- Closes the bay for two AA cells in the back of a toy's remote control. By toy rules it may open only with a tool, and its screw must not come loose as a small part.
- Datum: the middle of the bay on the shell's outside face; the cells lie lengthwise.
- Recess for the door: 58.4 x 32.2 mm and 1.6 mm deep. The largest cells reach up to a depth of 1.8 mm.
- At one end, a slot under the shell's edge: 8.6 mm wide, from 0.95 to 3.2 mm deep, reaching 32.2 mm from the middle.
- At the other end, 32.6 mm from the middle, a rounded pocket 8.2 mm wide and 4.2 mm deep over a post for a 2.6 mm tapping screw. The screw's head is 4.9 mm across and 2.2 mm high. A washer of 4.8 x 0.5 mm can be pushed on it from inside.
- 100,000 a year.

One screw is enough if the other end hooks in. A tongue 8 mm wide and 1.3 mm thick reaches 2.5 mm beyond the door's edge and sits 0.1 mm under the shell's edge. The door is tilted in, and the screw draws it shut.

The plate is 58 x 31.8 mm, which leaves 0.2 mm all round. At 1.6 mm thick it lies flush, so there is no edge to pull on. It also stays 0.2 mm clear of the largest cells, and under a hard push it comes to rest on them.

Round the screw the door thickens to a boss of 3.7 mm. The head sinks 2.3 mm, just below the surface, and bears on the remaining 1.4 mm. The washer under the boss keeps the screw in the door, and boss and washer together fill the pocket's 4.2 mm.

It is an ABS moulding that needs no slides: the tongue reaches out past the plate's edge, and the screw's hole runs straight through.

CAD program (FreeCAD, mm):

```python
"""Remote door."""

import math
import FreeCAD as App
import Part
from FreeCAD import Vector

DRAFT = 0.7  # on posts, ribs and hidden walls
SCREW = dict(clear=2.9)  # 2.6 mm tapping screws, in the shells
CELL_PITCH = 14.9
DOOR = 1.6
BAY_HALF = 28
DOOR_SCREW, DOOR_SEAT, DOOR_LIP = 32.6, 2.3, 0.95
DOOR_TONGUE = 4
DOOR_BOSS = DOOR_SEAT + 1.4


def tan(degrees):
    return math.tan(math.radians(degrees))


def block(x0, x1, y0, y1, z0, z1):
    return Part.makeBox(x1 - x0, y1 - y0, z1 - z0, Vector(x0, y0, z0))


def tab(reach, r, z, inset=0.0):
    """The outline of a round-ended tab from the origin."""
    r -= inset
    reach -= inset * tan(22.5)
    a, b = Vector(inset, -r, z), Vector(reach, -r, z)
    c, d = Vector(reach, r, z), Vector(inset, r, z)
    return Part.Wire([
        Part.LineSegment(a, b).toShape(),
        Part.Arc(b, Vector(reach + r, 0, z), c).toShape(),
        Part.LineSegment(c, d).toShape(),
        Part.LineSegment(d, a).toShape(),
    ])


def valleys(cells):
    return [(k + 1 - cells / 2) * CELL_PITCH for k in range(cells - 1)]


cells = 2

# The door covers the bay and 1 mm around it
half_x, half_y = BAY_HALF + 1, cells * CELL_PITCH / 2 + 1
plate = block(-half_x, half_x, -half_y, half_y, 0, DOOR)
corners = [e for e in plate.Edges if e.BoundBox.ZLength > DOOR / 2]
plate = plate.makeFillet(1.8, corners)

# Screw boss, and its bridge to the plate
reach = DOOR_SCREW - BAY_HALF - 1.2
boss = Part.makeLoft([tab(reach, 3.9, 0), tab(reach, 3.9, DOOR_BOSS, DOOR_BOSS * tan(DRAFT))], True, True)
boss.translate(Vector(BAY_HALF + 1.2, 0, 0))
bridge = block(BAY_HALF, BAY_HALF + 2, -3.8, 3.8, 0, DOOR)

# Tongues, in the valleys between the cells
tongue = [(0.4, 0), (0.4, 1.3), (-3.5, 1.3), (-3.5, 0.4), (-3.1, 0)]
tongues = []
for y in valleys(cells):
    points = [Vector(u - BAY_HALF, y - DOOR_TONGUE, v + DOOR_LIP + 0.1) for u, v in tongue]
    profile = Part.Face(Part.makePolygon(points + points[:1]))
    tongues.append(profile.extrude(Vector(0, 2 * DOOR_TONGUE, 0)))

door = plate.multiFuse([bridge, boss, *tongues]).removeSplitter()

# Screw hole, with the head's well from below
well = Part.makeCone(2.7, 2.65, DOOR_SEAT + 1, Vector(DOOR_SCREW, 0, -1))
hole = Part.makeCylinder(SCREW["clear"] / 2, 7, Vector(DOOR_SCREW, 0, -1))
door = door.cut(well.fuse(hole)).removeSplitter()

result = door
Part.show(result)
```
